- Visible top of an indoor delivery robot: goods up to 15 kg stand on it, and drinks get spilt.
- Datum: top of a metal plate that supports it, and the robot's centre. The plate is open over 130 × 130 mm in the middle.
- The body below is 430 × 444 mm. Its upper edge lies 9 mm under the datum and carries a tongue 4 mm high, set in 1.75 mm. At the rear, two finger notches at x ±135, 40 mm wide and 8 mm deep, cut through edge and tongue. Water must not get inside.
- Metal sleeves, 14 mm across and 13.5 mm long, stand on the plate at (±100,±100). They stay hidden until a shelf is fitted.
- The plate has snap grommets for M4 ball studs at (±140,±125).
- At the rear, two M4 screws at x ±88, 35 mm below the datum, can lock the cap in a 2.4 mm gap between frame and rear panel, 183 to 185.4 mm behind the centre. Notches in the plate, 22 mm wide, give way to it there.
- It must lift off without tools once those are out.
- 1,000 a year.

At 1,000 a year a mould pays, and it forms skin, ribs and bosses in one shot. PC-ABS is tough enough for dropped goods.

The rim laps over the outside of the body's tongue by 3.2 mm, so a spill runs down the outside. Not so at the two finger notches: over 40 mm each there is no tongue, and water that drips off the rim can run in. The body's designer is therefore asked to leave out both notches, 40 mm wide and 8 mm deep, so that edge and tongue run through. In place of each, the cap's rim has a round lip to lift it by, 40 mm long, 2 mm thick and 5 mm proud in the middle, still within the body's length. A pull of 50 N on a lip bends the rim, which is 1.2 mm at its thinnest over the tongue, with about 50 × 4 / (40 × 1.2² / 6) = 21 MPa, and PC-ABS bears that.

The skin is 3 mm thick and rests on the plate through ribs 12 mm high, at most 80 mm apart. Three of them bridge the plate's opening, one across and two lengthwise. With 150 N in the middle of an 80 mm wide field, the skin sees about 150 × 79 / 4 / 120 = 25 MPa. The ribs are 1.8 mm at the skin, 60 % of its thickness, which limits sink marks on top.

Bosses of 18 mm take the sleeves. Only 1.5 mm of skin closes them, so it can be spot-faced away for a shelf.

Four bosses take inserts for the ball studs. Two tabs, 16 mm wide, reach down to the locking screws and fit the 2.4 mm gap. Sliding pins in the mould form their holes. The ribs beside them stand at x ±76, which leaves 2.6 mm of mould steel between rib and tab. At x ±78 only 0.6 mm would be left, and steel that thin is apt to crack. The sides lean in by 2 mm for release, and the top edge is rounded to 4.5 mm.

The model, in CadQuery:

```python
"""Deck cap. Heights count from the floor: the datum, the top of the plate, is at Z = 347. The rear is +Y."""

import math
import cadquery as cq

WIDTH, LENGTH = 430, 444
END_R, SIDE_R, CORNER_R = 660, 820, 104
SEAM_Z = 338
TOP_Z = 362
SEAM_GAP = 0.8
CAP_WALL = 3
RIB = 1.5
DRAFT = 0.6
SLOPE = math.tan(math.radians(DRAFT))
CAP_EDGE_R, CAP_LEAN = 4.5, 2
TONGUE_H, TONGUE_INSET, TONGUE_PLAY = 4, 1.75, 0.3  # the cap's rim laps over the tongue of the body's shell, so that a spill runs off outside
BOSS_D = 10
INSERT_D = 5
CLEAR = {3: 3.4, 4: 4.5, 5: 5.5, 6: 6.6}  # ISO 273 medium
PANEL_Z = 264
DECK_Z = 344
DECK_T = 3
DECK_TOP = DECK_Z + DECK_T
BAR = 16
REAR_UPRIGHT = (88, 175)
PAYLOAD_PITCH = 200
SLEEVE_D = 14
SLEEVE_PLAY = 0.4
PAYLOAD_BOSS = 18
SKIN_T = 1.5
SLEEVE_L = TOP_Z - SKIN_T - DECK_TOP
PANEL_SCREW_PITCH = 96
TAB_W, TAB_T = 16, 2.4  # the cap's rear tabs
PANEL_BACK = REAR_UPRIGHT[1] + BAR / 2 + TAB_T
CAP_RIBS_X, CAP_RIBS_Y = (-155, -76, -28, 28, 76, 155), (-160, -80, 0, 80, 160)  # those at 76 leave 2.6 of mould steel beside the tabs
LIP_AT, LIP_D, LIP_T = (127, 181), 65, 2  # round lips at the rear corners, 5 proud of the rim over a length of 40
STUD_X, STUD_Y, STUD_Z = 140, 125, DECK_TOP + 4


def pair(*spots):
    """Each spot and its mirror image on the other side."""
    return [(side * x, y) for x, y in spots for side in (1, -1)]


def four(x, y):
    return pair((x, -y), (x, y))


PAYLOAD_POINTS = four(PAYLOAD_PITCH / 2, PAYLOAD_PITCH / 2)


def plan(inset=0.0, z=0.0):
    """The body's outline, so far inside the shell's face and at that height."""
    end, side = cq.Vector(0, LENGTH / 2 - END_R), cq.Vector(WIDTH / 2 - SIDE_R, 0)
    a, b, c = END_R - CORNER_R, SIDE_R - CORNER_R, (side - end).Length
    angle = math.atan2(side.y - end.y, side.x - end.x) - math.acos((a * a + c * c - b * b) / (2 * a * c))
    corner = end + cq.Vector(math.cos(angle), math.sin(angle)) * a
    p, q = (corner + (corner - centre).normalized() * (CORNER_R - inset) for centre in (side, end))
    spots = [(p.x, -p.y), (p.x, p.y), (q.x, q.y), (-q.x, q.y), (-p.x, p.y), (-p.x, -p.y), (-q.x, -q.y), (q.x, -q.y)]
    outline = cq.Workplane("XY", origin=(0, 0, z)).moveTo(*spots[0])
    for stop, radius in zip(spots[1:] + spots[:1], (SIDE_R, CORNER_R, END_R, CORNER_R) * 2):
        outline = outline.radiusArc(stop, inset - radius)
    return outline.close().val()


def drum(*levels):
    """A solid of the body's outline through (height, inset) levels."""
    return cq.Workplane(obj=cq.Solid.makeLoft([plan(inset, z) for z, inset in levels], True))


def posts(spots, z, d, h):
    """Drafted round bosses that stand at that height, d across at their roots; they hang if h is negative."""
    return cq.Workplane("XY", origin=(0, 0, z)).pushPoints(spots).circle(d / 2).extrude(h, taper=DRAFT)


def ribs(plane, spots):
    """Drafted ribs on the deck plate, square to that plane."""
    top = TOP_Z - CAP_WALL + 1
    foot, root = RIB / 2, (RIB + 0.3) / 2
    profile = cq.Workplane(plane)
    for s in spots:
        profile = profile.polyline([(s - foot, DECK_TOP), (s + foot, DECK_TOP), (s + root, top), (s - root, top)]).close()
    return profile.extrude(LENGTH / 2 + 5, both=True)


def cap_room():
    rim, under = SEAM_Z + SEAM_GAP, TOP_Z - CAP_WALL
    return (
        drum((rim, CAP_WALL + 0.3), (under, CAP_WALL + CAP_LEAN))
        .faces(">Z").edges().fillet(CAP_EDGE_R - CAP_WALL)
        .union(drum((rim, TONGUE_INSET - TONGUE_PLAY), (rim + TONGUE_H, TONGUE_INSET - TONGUE_PLAY + 0.1)))
    )


def make_deck_cap():
    """The deck: its ribs lie on the deck plate, its rim laps over the shell's tongue."""
    rim, under = SEAM_Z + SEAM_GAP, TOP_Z - CAP_WALL
    grid = (
        ribs("XZ", CAP_RIBS_X)
        .union(ribs("YZ", CAP_RIBS_Y))
        .intersect(drum((DECK_Z, 2), (TOP_Z, CAP_WALL + 1)))
    )
    cap = drum((rim, 0), (TOP_Z, CAP_LEAN)).faces(">Z").edges().fillet(CAP_EDGE_R)
    # Lips to lift the cap by; the room then cuts away all but their outer ends
    cap = cap.union(posts(pair(LIP_AT), rim, LIP_D, LIP_T)).cut(cap_room()).union(grid)
    # Bosses for the ball studs
    studs = four(STUD_X, STUD_Y)
    inserts = cq.Workplane("XY", origin=(0, 0, under)).pushPoints(studs).circle(INSERT_D / 2).extrude(STUD_Z - under)
    cap = cap.union(posts(studs, under, BOSS_D - 1, STUD_Z - under)).cut(inserts)
    # Seats for the payload sleeves, each closed by the skin
    cap = cap.union(posts(PAYLOAD_POINTS, under, PAYLOAD_BOSS, DECK_TOP - under))
    cap = cap.cut(posts(PAYLOAD_POINTS, DECK_TOP, SLEEVE_D + SLEEVE_PLAY, SLEEVE_L))
    # Two tabs that the switch panel's upper screws lock
    screw_z = PANEL_Z + PANEL_SCREW_PITCH / 2
    growth = 2 * (under - screw_z) * SLOPE
    tabs = (
        cq.Workplane("XY", origin=(0, 0, under))
        .pushPoints(pair((REAR_UPRIGHT[0], PANEL_BACK - TAB_T / 2 + 0.1)))
        .rect(TAB_W + growth, TAB_T - 0.45 + growth)
        .extrude(screw_z - 7 - under, taper=DRAFT)
    )
    screws = (
        cq.Workplane("XZ", origin=(0, PANEL_BACK, screw_z))
        .pushPoints(pair((REAR_UPRIGHT[0], 0)))
        .circle(CLEAR[4] / 2)
        .extrude(2 * TAB_T, both=True)
    )
    return cap.union(tabs).cut(screws)


result = make_deck_cap()
```
